A sweeping roller is held at one end by a sprung pin that you'll design. Users push the roller against it, free the other end, and swing the roller down off the pin.

Take the outer face of the roller's bearing as zero, outwards positive. The bearing is 12 mm in bore and 8 wide, and its inner ring is 17.1 mm in outside diameter. The fixed housing has a 20 mm bore from 14 to 61, closed by a 3 mm floor with an 8.2 mm hole.

The spring stands on that floor: 19 mm outside, 16 inside, 53 free, 1.75 N/mm. It should press with about 32 N. The pin must give way by at least 17 mm, but the spring must never be squeezed below 15. With the roller out, the pin must stay in its housing. Dusty and dry; 400 a year.

Every surface is round, so it is turned in one piece. Stainless steel 303 machines freely and keeps its sliding surfaces free of rust without a coating.

For 32 N the spring must be 18 mm shorter than free, so it is fitted at 35 mm, and the guided body ends 26 mm out from the bearing. The body is 19.92 mm in the 20 mm bore.

The nose fills the bearing's 8 mm width, but only its last 2 mm are full diameter. The rest tapers to 9 mm, so the roller can tilt off it. A 16 mm shoulder bears on the inner ring only.

Behind the body, an 11 mm neck meets the housing's floor after 19 mm of travel, which leaves the spring 16 mm. The 8 mm tail passes through the floor, and a clip in its groove keeps the pin captive.

The part in CadQuery (millimetres):

```python
"""Plunger. A spring holds its nose in the roller's 6001 bearing, tapered so that the roller can swing down off it; the groove takes a DIN 6799 clip.
z runs outward from the mouth of the housing's bore, so the bearing's outer face is at z = -14."""

import cadquery as cq

CHAMBER_Y = 205
CORE_HALF = 177
PLUG_T = 10
BEARING = (12, 28, 8)
CLIP_GROOVE = (6, 0.8)
FLANGE_T = 4
SHAFT_D = 12
SPRING_FITTED = 35
PLUNGER_D, PLUNGER_L, PLUNGER_TAIL, PLUNGER_TRAVEL, PLUNGER_LAND = 20, 26, 8, 19, 2


def turned(profile):
    """A solid of revolution about z, from corners (radius, z)."""
    return cq.Workplane("XZ").polyline(profile).close().revolve(360, (0, 0, 0), (0, 1, 0))


FLANGE_Y = CHAMBER_Y - FLANGE_T
PLUNGER_FACE = CORE_HALF + PLUG_T - FLANGE_Y
CLIP_Z = PLUNGER_FACE + PLUNGER_L + SPRING_FITTED + 4

nose, body, tail, back = SHAFT_D / 2 - 0.04, PLUNGER_D / 2 - 0.04, PLUNGER_TAIL / 2, PLUNGER_FACE + PLUNGER_L
neck, width, tip = CLIP_GROOVE[0] / 2, CLIP_GROOVE[1], PLUNGER_FACE - BEARING[2]

result = turned([
    (0, tip), (nose - 1.5, tip), (nose, PLUNGER_FACE - PLUNGER_LAND), (nose, PLUNGER_FACE),
    (8, PLUNGER_FACE), (8, PLUNGER_FACE + 1), (body, PLUNGER_FACE + 3), (body, back - 0.4),
    (body - 0.4, back), (tail + 1.5, back),
    (tail + 1.5, back + SPRING_FITTED - PLUNGER_TRAVEL), (tail, back + SPRING_FITTED - PLUNGER_TRAVEL),
    (tail, CLIP_Z), (neck, CLIP_Z), (neck, CLIP_Z + width), (tail, CLIP_Z + width),
    (tail, CLIP_Z + 3.5), (tail - 0.5, CLIP_Z + 4), (0, CLIP_Z + 4),
])
```
